The fixed rear part of a slide stainer's top, 200 a year, closes the cabinet behind a lifting hood and carries the hood's two hinges, each loaded with up to about 150 N by a gas spring. In millimetres, with x from the machine's middle, y from the front and z from the bench, the hinge pins lie at x = ±450, y = 400, z = 711, and the leaves rest at z = 705 with clear holes for M5 screws at y = 418, 18 either side of each hinge's middle. These screws pass through the roof into a tapped steel plate under each hinge, 64 × 22 × 8, welded to the roof's underside. The roof rests on side panels at z = 673, with M4 threads at x = ±558, and on a bulkhead at z = 703, with threads at y = 602; it meets a rear cover at y = 658, and trims cover all beyond x = ±540. When the hood is shut, its bracket tails reach under the roof at x = ±526 to ±529, as high as z = 688.

The hinges pull at the roof's front edge, 90 mm in from its sides, so that edge must not bend. The roof is folded from 2 mm DC01 with a 24 mm flange down along the front, just behind the pins. Each hinge gives 150 N × 90 mm = 13.5 N·m. The flange alone, with 2 × 24² / 6 = 192 mm³, would see 70 MPa, and the top sheet helps it.

The flange ends at x = ±512, because the hood's bracket tails pass just outside it and would strike a longer one. Over the last 28 mm to each side the bare sheet carries the load: 150 N × 28 mm = 4.2 N·m. Spread over the front 50 mm, with 50 × 2² / 6 = 33 mm³, that is about 126 MPa. DC01 yields at 140 MPa or more, so the sheet holds, but this is the roof's weak spot.

At each side the sheet steps down 30 mm to a wing that lies on the side panel. The trims fill this step and hide the wing's screws. Three more screws go down into the bulkhead. A second 24 mm flange at the rear holds two M4 clinch nuts for the rear cover, since 2 mm of sheet is too thin for a sound thread. Powder coating finishes it, except on pads under the heads of the wing and bulkhead screws. These stay bare, because the machine runs on mains and the roof is earthed through those screws.

The model, in CadQuery:

```python
"""Roof."""

import cadquery as cq

T = 2  # sheet of the cabinet and the wet parts
TOP, DEPTH = 705, 660
HALF, SIDE = 540, 578  # half width between the trims, and over the side panels
INSET = 32
WALL = 588  # wet face of the bulkhead
HINGE_X, HINGE_Y, HINGE_PITCH = 450, 400, 36
STRUT_X = 526
BOTH = (-1, 1)

ROOF_SCREWS = [(s * 558, y) for s in BOTH for y in (430, 560)] + [(x, WALL + 14) for x in (-450, 0, 450)]
REAR_SCREWS = [(s * 180, TOP - 14) for s in BOTH]
ROOF_HINGE_SCREWS = [(s * HINGE_X + i * HINGE_PITCH / 2, HINGE_Y + HINGE_PITCH / 2) for s in BOTH for i in BOTH]
CLINCH = {3: (4.2, 6.3, 1.5), 4: (5.4, 7.9, 2), 5: (6.4, 8.7, 2)}

wing, edge = TOP - INSET + T, SIDE - 9


def bends(body):
    """The long edges of the side folds, without the free edges of the wings."""
    return body.edges("|Y").filter(lambda e: abs(e.Center().x) < HALF + 1)


# top sheet with a stepped wing along each side
top = (
    cq.Workplane("XZ", origin=(0, DEPTH - 8, 0))
    .polyline([
        (edge, wing), (HALF, wing), (HALF, TOP),
        (-HALF, TOP), (-HALF, wing), (-edge, wing),
        (-edge, wing - T), (T - HALF, wing - T), (T - HALF, TOP - T),
        (HALF - T, TOP - T), (HALF - T, wing - T), (edge, wing - T),
    ])
    .close()
    .extrude(DEPTH - HINGE_Y - 16)
)
top = bends(top).edges("not (>Z or <Z)").fillet(T)
top = bends(top).edges(">Z or <Z").fillet(2 * T)

# front and rear flanges
front, rear = HINGE_Y + T, DEPTH - T
flanges = (
    cq.Workplane("YZ")
    .polyline([
        (rear, TOP - 24), (rear, TOP), (front, TOP), (front, TOP - 24),
        (front + T, TOP - 24), (front + T, TOP - T), (rear - T, TOP - T), (rear - T, TOP - 24),
    ])
    .close()
    .extrude(STRUT_X - 14, both=True)
)
flanges = flanges.edges("|X").edges(">>Z[-2]").fillet(T)
flanges = flanges.edges("|X").edges(">Z").fillet(2 * T)

above = cq.Workplane("XY", origin=(0, 0, TOP))
behind = cq.Workplane("XZ", origin=(0, DEPTH, 0))

roof = (
    top.union(flanges)
    .copyWorkplane(above)
    .pushPoints(ROOF_SCREWS)
    .circle(4.5 / 2)
    .cutBlind(-(INSET + T))
    .copyWorkplane(behind)
    .pushPoints(REAR_SCREWS)
    .circle(CLINCH[4][0] / 2)
    .cutBlind(12)
    .copyWorkplane(above)
    .pushPoints(ROOF_HINGE_SCREWS)
    .circle(5.5 / 2)
    .cutBlind(-12)
)

result = roof
```
